The screen housing on a cart's mast is closed at the back by a cover of about 0.45 kg with its speaker, and a dealer takes it off for service. Each of these pieces gives the cover two M3 threads at one side of the housing. Seen from the back, the housing is 237 x 151 mm inside, with corners of 28.5 mm radius. The screws sit 106 mm either side of the centre and 52 mm above and below it. The screen, on a frame 194 mm wide, goes in through the same opening, between the two pieces. From the cover's inside there is 8.5 mm of depth before a switch's nut. The cart shakes on workshop floors. Number needed: 400 a year.

Each piece needs two threads close to the housing's wall, without closing the way for the screen. A flat strip of S235, 4 mm thick, holds eight turns of M3 thread, so no nuts are needed. It takes less than half of the depth before the switch.

The strip is 19 mm wide and 120 mm long. Its inner edge lies 99.5 mm from the housing's centre, so the opening between the two strips is 199 mm and the 194 mm frame passes with 2.5 mm at each side.

The outer edge follows the inside of the housing, including the start of its rounded corners, which trims the ends by about 3 mm. It therefore lies against the wall along its whole length for welding. The shape is the same turned end for end, so one laser-cut piece serves both sides.

The part in build123d (millimetres):

```python
"""Head lug. The origin lies midway between its two threads, 106 mm from the housing's centre, on the face that meets the cover;
x points to the housing's side wall, y up along it, z away from the cover."""

from build123d import *

HEAD_W = 240
HEAD_H = 154
HEAD_R = 30
HEAD_T = 1.5
LUG_W = 19
LUG_L = 120
LUG_T = 4
COVER_PITCH = (212, 104)
CUT = Mode.SUBTRACT


def holes(places, d):
    """Round holes in the sketch that is open."""
    with Locations(*places):
        Circle(d / 2, mode=CUT)


LUG_X = COVER_PITCH[0] / 2
LUG_TAPPED = [((0, s * COVER_PITCH[1] / 2), 3) for s in (1, -1)]


def head_outline(inset=0.0):
    RectangleRounded(HEAD_W - 2 * inset, HEAD_H - 2 * inset, HEAD_R - inset)


with BuildPart() as part:
    with BuildSketch():
        with Locations((-LUG_X, 0)):
            head_outline(HEAD_T)
        with Locations((HEAD_W / 2 - HEAD_T - LUG_X - LUG_W, 0)):
            Rectangle(2 * LUG_W, LUG_L, align=(Align.MIN, Align.CENTER), mode=Mode.INTERSECT)
        for place, d in LUG_TAPPED:
            holes([place], d)
    extrude(amount=LUG_T)

result = part.part
```
